- Drives an eight-station dial: each turn moves it 45° during 270° and holds it without play for the other 90°. Runs at 45 rpm, either way, in oil.
- The dial's axis crosses the cam's at right angles, 110 mm away. Datum: the point of the cam's axis on that common line.
- Eight Ø30 rollers stand radially on the dial's hub, 45° apart. Their treads run from 59.1 to 74.1 mm from the dial's axis, their Ø25 pin heads end at 77.7, and the hub is Ø118.
- At assembly the cam can be moved up to 0.3 mm towards the rollers.
- Shaft Ø42 with a 12 × 8 × 50 key, centred. A Ø50 collar clamps at +38 mm and a Ø58 nut, 14 thick, at −38.
- Housing bosses begin at ±58 mm.
- 150 N·m at the dial puts 2.25 kN along the cam's axis on one roller, 66.6 mm from the dial's axis.
- 600 a year.

Two rollers must hold the dial in the rest, so I leave a rib between their tracks. Its flanks follow the radial rollers and taper, so moving the cam closer removes the play. A modified sine law peaks at 0.293 of cam speed, and the pressure angle is atan(66.6 × 0.293 / 43.4) = 24°.

The waist follows the hub at 61 mm from the dial's axis, 2 mm clear. The ground flanks reach 74.5, just past the treads. Below them a 5 mm root radius undercuts the flank, so the grinding wheel can run out, and the floor lies 3.8 mm beyond the pin heads. The keyway sits on the rest side, away from the deepest part of the track. Recessed ends take collar and nut.

Rollers enter over flanks eased by about 0.1 mm, and the rib's thin ends are cut back blunt so that no knife edge hardens through. 20MnCr5 is turned, its track milled, then carburised. The flanks are ground last, from the finished bore.

CAD program (build123d, mm):

```python
"""Cam."""

import math
from functools import cache, partial
from build123d import *

KEYWAY_R = 0.5
CAM_KEY = (12, 8, 50, 5, 3.3)
CENTRES = 110
STOPS, INDEX_ANGLE = 8, 270
STEP, DWELL_ANGLE = 360 / STOPS, 360 - INDEX_ANGLE
CAM_D, CAM_WIDTH, CAM_CHAMFER, CAM_BORE, CAM_HUB, CAM_RECESS_D = 110, 86, 1, 42, 76, 64
CAM_CREST, CAM_FLANK_END, CAM_FLOOR, CAM_ROOT_R = 61, 74.5, 81.5, 5  # rib crest, end of its ground flank and track floor from the output axis
TRACK = (DWELL_ANGLE // 2 - 360, 720 - DWELL_ANGLE // 2)  # cam angles: a roller runs in during one index, crosses in the next and runs out in the third
HANDOVER_EASE, HANDOVER_SWING = 0.015, (30, 45)  # moving the cam closer presses the outer rollers harder, so their flanks stand back
TRACK_PLAY, PLAY_SWING = 0.03, (-3, 1)  # the middle roller runs free while it changes flanks
IDLE_FLANK, IDLE_SWING = 8, (6, 15)  # the flank behind a roller falls away between these table angles
ENTRY_EASE, ENTRY_SWING = 0.1, (47, 52)  # the rib's ends are eased, so that a roller takes its load gently
RIB_END_ANGLE, RIB_END_FLOOR, RIB_END_BACK = 135, 40, 7  # where the idle flank runs out, the rib is cut back to a blunt end
RIB_END_CUT, RIB_END_R = 25, 2.3  # size of that cut, and its corner
STUD_SEAT = 57
ROLLER_D = 30
OUTWARD = (Align.MIN, Align.CENTER, Align.CENTER)


def seat(origin, axis, across=None):
    """A place whose z lies along axis and whose x lies along across."""
    return Location(Plane(origin, x_dir=across, z_dir=axis))


def spaced(angles):
    """A list of angles, or a count of them evenly spaced from +x."""
    return [360 * k / angles for k in range(angles)] if isinstance(angles, int) else angles


def radial(r, angles, z):
    """Places that look outward from the z axis."""
    return [Rot(0, 0, a) * seat((r, 0, z), (1, 0, 0), (0, 0, 1)) for a in spaced(angles)]


def half_section(*corners, zero=0):
    """Outline of a turned piece: (diameter, station), with a third size for a chamfer or, if negative, a radius."""
    with BuildSketch(Plane.XZ) as section:
        Polygon(*[(c[0] / 2, c[1] - zero) for c in corners], align=None)
        for d, z, size in [c for c in corners if len(c) == 3]:
            corner = section.vertices().sort_by_distance((d / 2, z - zero, 0))[0]
            if size > 0:
                chamfer(corner, size)
            else:
                fillet(corner, -size)
    return section.sketch


def hub_keyway(key, bore, angle=0):
    with BuildSketch() as slot:
        RectangleRounded(bore / 2 + key[4], key[0], KEYWAY_R, rotation=angle, align=OUTWARD[:2])
    extrude(slot.sketch, 250, both=True, mode=Mode.SUBTRACT)


def surface_normal(surface, u, v, step=0.0001):
    """Of a surface that maps (u, v) to a point."""
    return ((surface(u + step, v) - surface(u - step, v)) / step).cross((surface(u, v + step) - surface(u, v - step)) / step).normalized()


def modified_sine(t):
    """Lift and velocity of the modified sine law, for t from 0 to 1."""
    scale = 4 + math.pi
    if 1 / 8 < t < 7 / 8:
        phase = math.pi * (1 + 4 * t) / 3
        return (2 + math.pi * t - 9 * math.sin(phase) / 4) / scale, math.pi * (1 - 3 * math.cos(phase)) / scale
    phase = 4 * math.pi * t
    return (4 * round(t) + math.pi * t - math.sin(phase) / 4) / scale, math.pi * (1 - math.cos(phase)) / scale


def table_motion(cam_angle):
    """The table's angle, and its rate per cam angle, with the cam so many degrees past mid-dwell."""
    turns, into = divmod(cam_angle - DWELL_ANGLE / 2, 360)
    lift, velocity = modified_sine(min(into / INDEX_ANGLE, 1))
    return STEP * (turns + lift), velocity * STEP / INDEX_ANGLE


def ramp(value, start, end):
    t = min(max((value - start) / (end - start), 0), 1)
    return t**3 * (10 - 15 * t + 6 * t * t)


def roller_swing(cam_angle):
    """The angle from the line of centres of the roller that crosses it during the first index."""
    return table_motion(cam_angle)[0] - STEP / 2


def track_flank(side, cam_angle, reach):
    """A point of that roller's line of contact, so far from the output axis."""
    swing, rate = math.radians(roller_swing(cam_angle)), table_motion(cam_angle)[1]
    along, across = Vector(-math.cos(swing), 0, math.sin(swing)), Vector(math.sin(swing), 0, math.cos(swing))
    pressure = math.atan2(reach * rate, CENTRES - reach * math.cos(swing))
    normal = across * math.cos(pressure) + Vector(0, math.sin(pressure), 0)
    outward = side * math.degrees(swing)
    behind = TRACK_PLAY * ramp(outward, *PLAY_SWING) + IDLE_FLANK * ramp(outward, *IDLE_SWING) * (CAM_FLANK_END / reach) ** 2
    eased = behind + HANDOVER_EASE * ramp(-outward, *HANDOVER_SWING) + ENTRY_EASE * ramp(-outward, *ENTRY_SWING)
    return (Vector(CENTRES, 0, 0) + along * reach + normal * side * (ROLLER_D / 2 + eased)).rotate(Axis.Z, -cam_angle)


def track_root(side, cam_angle, share):
    """A point of the radius from flank (0) to floor (1); it undercuts the flank, as a relief for the grinding wheel."""
    flank, middle = partial(track_flank, side), CAM_FLOOR - CAM_ROOT_R
    under = math.asin((middle - CAM_FLANK_END) / CAM_ROOT_R)
    inset = side * CAM_ROOT_R * math.cos(under)
    behind, centre, ahead = (flank(cam_angle + k, middle) + surface_normal(flank, cam_angle + k, middle) * inset for k in (-1, 0, 1))
    return centre + (flank(cam_angle, CAM_FLANK_END) - centre).rotate(Axis(centre, ahead - behind), side * share * (90 + math.degrees(under)))


@cache
def floor_poles(side, cam_angle):
    """Two Bezier poles that carry that radius on into the floor."""
    before, end = (track_root(side, cam_angle, share) for share in (0.99, 1))
    return end, end + (end - before).normalized() * ROLLER_D / 4


def track_section(cam_angle):
    """The outline of the roller's track at this cam angle: its two lines of contact, and the floor between them."""
    flank = {side: [track_flank(side, cam_angle, STUD_SEAT + (CAM_FLANK_END - STUD_SEAT) * k / 3) for k in range(4)] for side in (1, -1)}
    root = {side: [track_root(side, cam_angle, k / 5) for k in range(6)] for side in (1, -1)}
    runs = [flank[1], root[1], root[-1][::-1], flank[-1][::-1], [flank[-1][0], flank[1][0]]]
    edges = [Edge.make_spline(run, parameters=list(range(len(run)))) for run in runs]
    return Wire([*edges[:2], Edge.make_bezier(*floor_poles(1, cam_angle), *floor_poles(-1, cam_angle)[::-1]), *edges[2:]])


def make_cam_blank():
    end = [(CAM_D, CAM_WIDTH / 2, CAM_CHAMFER), (CAM_RECESS_D, CAM_WIDTH / 2, 0.5), (CAM_RECESS_D, CAM_HUB / 2, -1.5), (CAM_BORE, CAM_HUB / 2, 1)]
    with BuildPart() as blank:
        revolve(half_section(*end, *[(d, -z, edge) for d, z, edge in end[::-1]]), Axis.Z)
        Torus(CENTRES, CAM_CREST, mode=Mode.SUBTRACT)  # the waist follows the turret
    return blank.part


RIB_ENDS = [Rot(turn, 0, 0) * radial(RIB_END_FLOOR, [RIB_END_ANGLE], CAM_WIDTH / 2)[0] * Pos(0, -RIB_END_BACK) for turn in (0, 180)]

with BuildPart() as cam:
    add(make_cam_blank())
    add(Solid.make_loft([track_section(angle) for angle in range(TRACK[0], TRACK[1] + 1, 5)]), mode=Mode.SUBTRACT)
    with BuildSketch(*[end * Plane.YZ.location for end in RIB_ENDS]):
        RectangleRounded(RIB_END_CUT, RIB_END_CUT, RIB_END_R, align=Align.MIN)
    extrude(amount=RIB_END_CUT / 2, both=True, mode=Mode.SUBTRACT)
    hub_keyway(CAM_KEY, CAM_BORE)

result = cam.part
```
